- Guides a 96-well plate, lowered by a gloved hand, into the shallow nest of a washer's carrier.
- Datum: the nest's corner at the carrier's top face; x and y point outward, away from the plate.
- Plate: 127.76 x 85.48 mm, 45 g. In its nest, 3 mm deep, it has 0.32 and 0.36 mm a side.
- Carrier: two blind holes, 3.2 mm wide and 3 mm deep, at (-5.2, 4.4) and (4.4, -5.2). An M3 screw comes up at (4.4, 4.4) and stands 4.5 mm proud.
- Room: the carrier's edges lie 8.8 mm outward, a trough starts 9 mm inward, and a guard passes 14 mm above.
- Push from the plate: about 1 N.
- Wetted by buffer, wiped daily with 70% ethanol.
- Each washer has six: one at each corner of the plate and two at the carrier's rear corners. That makes 6,000 a year for five years.

A plate held in gloves arrives a few millimetres off and has to slide home by itself. The block is therefore an angle round the corner with a slope on both inner faces. Over the top 6 mm the slopes fall back 3 mm, about 26° from upright, so they catch a plate up to 3 mm out of place in either direction. The lowest 2 mm are almost upright and continue the nest's walls.

**Material and process:** 30,000 pieces in five years pay for a mould. Polypropylene withstands buffer and ethanol.

**One shape for all six:** the block is symmetrical about its diagonal, so it fits left and right corners alike.

**Fixing:** two pegs, 2.5 mm long, stop it turning about its single screw. The M3 thread is cut after moulding.

**Size:** 16 x 16 x 8 mm, flush with the carrier's edge and well under the guard. The legs are 8.8 mm thick, so two hollows, 4.4 mm wide and 5 mm deep, core them from below against sink marks.

The model, in CadQuery:

```python
"""Corner block."""

import cadquery as cq

CARRIER_W = 146
NEST_L = 128.4
BLOCK_W, BLOCK_H, BLOCK_LEG, BLOCK_LEAD_IN, PEG_D, PEG_L = 16, 8, (CARRIER_W - NEST_L) / 2, (3, 6), 3.1, 2.5
BLOCK_SCREW, BLOCK_PEGS = (BLOCK_LEG / 2, BLOCK_LEG / 2), [(-5.2, BLOCK_LEG / 2), (BLOCK_LEG / 2, -5.2)]  # from the nest's corner


def block_moulding():
    """An angle round the nest's corner, which is the origin; its slopes lead the plate in both ways."""
    (wide, high), middle = BLOCK_LEAD_IN, BLOCK_LEG - BLOCK_W / 2
    outline = cq.Sketch().rect(BLOCK_W, BLOCK_W).vertices().fillet(1.5)
    block = (
        cq.Workplane("XY")
        .placeSketch(outline.moved(cq.Location((middle, middle, 0))))
        .extrude(BLOCK_H, taper=1)
        .faces(">Z")
        .edges()
        .fillet(0.8)
    )

    sections = [
        cq.Workplane("XY", origin=(back - BLOCK_W / 2, back - BLOCK_W / 2, z)).rect(BLOCK_W, BLOCK_W).val()
        for z, back in ((0, 0), (BLOCK_H - high, 0.05), (BLOCK_H, wide))
    ]
    block = block.cut(cq.Workplane(obj=cq.Solid.makeLoft(sections, True)))

    hollow = cq.Solid.makeCone(2.2, 2, BLOCK_H - 3)
    peg = cq.Solid.makeCone(PEG_D / 2 - 0.05, PEG_D / 2, PEG_L, pnt=cq.Vector(0, 0, -PEG_L))
    return (
        block.pushPoints([(-0.7, 4.8), (4.8, -0.7)])
        .eachpoint(lambda loc: hollow.moved(loc), True, combine="cut")
        .pushPoints(BLOCK_PEGS)
        .eachpoint(lambda loc: peg.moved(loc), True, combine=True)
    )


moulding = block_moulding()

result = moulding.moveTo(*BLOCK_SCREW).circle(3 / 2).cutThruAll()
```
